A tracked vehicle's sprocket hub is keyed to a 25 mm shaft, and something at the shaft's end has to keep it there. That is the part wanted.

From the hub's outer face inward: a recess 30.5 mm in diameter and 7 mm deep, then the 25 mm bore with an 8 mm keyway reaching 15.8 mm from the axis. The shaft stops 1 mm short of the recess's floor and has an M8 thread in its centre.

The part must press on the hub, never on the shaft, with the 15 kN of a tightened M8 screw. Nothing, the screw included, may stand out past the hub's face, where stones and kerbs scrape by. Mud, water, -20 to +50 °C. We need 50 a year.

Only a narrow ring of the hub is there to press on, between the 25 mm bore and the recess's wall. A disc 30 mm across with 0.5 mm chamfers covers it from 25 to 29 mm. Less the keyway that is 154 mm², so 15 kN gives 97 MPa. Steel C45 carries that easily; aluminium would settle sooner.

To stay flush, the disc fills the recess's full 7 mm and takes a countersunk M8 screw. The 90° countersink opens to 17.9 mm and is about 4.5 mm deep, which leaves 2.5 mm of straight 9 mm hole under the head. The 1 mm gap to the shaft's end keeps the clamping force on the hub.

It is turned from bar, parted off and faced on its seat, then painted black with the seat and the countersink masked: paint there would creep under the 15 kN and let the screw slacken.

CAD program (build123d, mm):

```python
"""End washer. Z0 is its seat on the recess's floor, and Z points outward, to the hub's outer face at 7."""

from build123d import *

LEAD_IN = 0.5
CLEARANCE = {3: 3.4, 4: 4.5, 5: 5.5, 6: 6.6, 8: 9, 10: 11}
END_WASHER_D, END_WASHER_T = 30, 7
SUNK_HEAD = {3: (6.72, 1.86, 2), 8: (17.92, 4.96, 5)}
UP = (Align.CENTER, Align.CENTER, Align.MIN)


def rims(builder, *circles):
    """The circular edges about Z that are given as (diameter, z)."""
    return [e for e in builder.edges().filter_by(GeomType.CIRCLE) for d, z in circles
            if abs(e.radius - d / 2) < 1e-3 and (e.arc_center - Vector(0, 0, z)).length < 1e-3]


with BuildPart() as washer:
    Cylinder(END_WASHER_D / 2, END_WASHER_T, align=UP)
    chamfer(rims(washer, (END_WASHER_D, 0), (END_WASHER_D, END_WASHER_T)), LEAD_IN)
    with Locations((0, 0, END_WASHER_T)):
        CounterSinkHole(CLEARANCE[8] / 2, SUNK_HEAD[8][0] / 2, counter_sink_angle=90)

result = washer.part
```
